Design the rear wall of a benchtop centrifuge; 2,500 a year. It lets out the cooling air and stops the opening lid. Positions are in mm: x right from the rotor axis, seen from the front, z up from the bench.

- Case: x −277 to 452, z 13 to 290.
- Deck flange, M4: (−253, 254), (430, 254), (±119, 279), (301, 279). Base, M4: (11, 17), (201, 17). Side panels: (−253, 53), (430, 53).
- Spacer rail screws: x ±43, ±129, ±215 at z 260. Side cover screw: (373, 279).
- Mains inlet: body 56 × 36 at (−177, 41), flange z 6 to 70. Earth screw beside it.
- Release plug, 16 across: (68, 16).
- Peep holes, 9 across, beside the hinges: (±148, 283). The deck is notched behind them.
- Hinges, 64 wide at x ±191, pass through above z 277. Just below, their heels press on the outer face, about 560 N each (24 N × 627 mm / 13.5 mm / 2). The deck's flange lies behind.

Air enters elsewhere through 0.025 m²; don't throttle it here.

The rear wall is a flat sheet of 304 stainless, 1.5 mm thick, turret-punched and brushed. Left bare, it has no paint for the lid's heels to chip, and the many cut edges need no coating.

The sheet has 515 square vents of 9 mm in five fields. That is 515 × 81 mm² = 0.042 m². The base plate's edge, z 13 to 21, blocks the bottom row of five near x −50; the base plate and the deck's flange each cover up to 2 mm of one more row. That leaves 0.041 m² for the air, well above the 0.025 m² inlet. The 3.7 mm webs are more than twice the sheet thickness. The sheet is punched from the outside, so the burr faces inward.

The lower edge drops to z 4 between x −217 and 217. Without this apron, the release plug's hole and the inlet's flange would run off the sheet at z 13. It still clears the bench by 4 mm.

Two notches, 66 mm wide and 13 mm deep, pass the hinges. Each heel lands below its notch on a patch of about 32 × 5 mm, so 560 N gives 3.5 MPa. The deck's flange backs the sheet there, so it does not have to resist bending.

CAD program (CadQuery, mm):

```python
"""Back plate."""

from math import hypot
import cadquery as cq


def mirrored(*points):
    return [(side * x, *rest) for x, *rest in points for side in (-1, 1)]


TAB_X = 373
BASE_Z = 13
BASE_T = 8
CASE_X0 = -275.5
CASE_X1 = 450.5
CASE_BACK = 297.5
SKIN = 1.5
DECK_Z = 290
VENT, VENT_PITCH = 9, 12.7
BACK_VENTS = [(331, 154.5, 13, 15), (113.5, 176.5, 9, 11), (-109, 176.5, 14, 11), (123.5, 43, 11, 4), (-50, 41, 5, 5)]  # middle, columns, rows
APRON_X, APRON_Z = 217, 4
TOP_ROW_Z = 279  # clear of the deck's bend
BACK_SCREWS = [(-253, 254), (430, 254), (-119, TOP_ROW_Z), (119, TOP_ROW_Z), (301, TOP_ROW_Z), (201, BASE_Z + BASE_T / 2), (11, BASE_Z + BASE_T / 2)]
CORNER_SCREWS, TAB_SCREW, EARTH_AT = [(-253, 53), (430, 53)], (TAB_X, TOP_ROW_Z), (-133, 55)
PEEP_HOLES = mirrored((148, 283))
RAIL_SCREWS = mirrored((43, 260), (129, 260), (215, 260))
PLUG_AT, PLUG_HOLE = (68, 16), 16
INLET_AT, INLET_CUT = (-177, 41), (56, 36)
HINGE_X = 191
HINGE_W = 64
HINGE_NOTCH = (141, 224, 286.5, 277)  # from x, to x, y in the deck, z in its flange


def vents(x, y, columns, rows):
    return [
        (x + (i - (columns - 1) / 2) * VENT_PITCH, y + (j - (rows - 1) / 2) * VENT_PITCH)
        for i in range(columns)
        for j in range(rows)
    ]


BACK_HOLES = BACK_SCREWS + CORNER_SCREWS + RAIL_SCREWS + [TAB_SCREW, EARTH_AT]


def back_vents():
    return [p for field in BACK_VENTS for p in vents(*field) if hypot(p[0] - PLUG_AT[0], p[1] - PLUG_AT[1]) > PLUG_HOLE]


x0, x1 = CASE_X0 - SKIN, CASE_X1 + SKIN
notch_in, notch_out = HINGE_X - HINGE_W / 2 - 1, HINGE_X + HINGE_W / 2 + 1
notch_z = HINGE_NOTCH[3]

outline = [
    (x0, BASE_Z), (-APRON_X, BASE_Z), (-APRON_X, APRON_Z),
    (APRON_X, APRON_Z), (APRON_X, BASE_Z), (x1, BASE_Z), (x1, DECK_Z),
    (notch_out, DECK_Z), (notch_out, notch_z), (notch_in, notch_z), (notch_in, DECK_Z),
    (-notch_in, DECK_Z), (-notch_in, notch_z), (-notch_out, notch_z), (-notch_out, DECK_Z),
    (x0, DECK_Z),
]

result = (
    cq.Workplane("XZ", origin=(0, CASE_BACK, 0))
    .polyline(outline).close()
    .pushPoints([INLET_AT]).rect(*INLET_CUT)
    .pushPoints(BACK_HOLES).circle(4.5 / 2)
    .pushPoints(PEEP_HOLES).circle(9 / 2)
    .pushPoints([PLUG_AT]).circle(PLUG_HOLE / 2)
    .pushPoints(back_vents()).rect(VENT, VENT)
    .extrude(-SKIN)
)
```
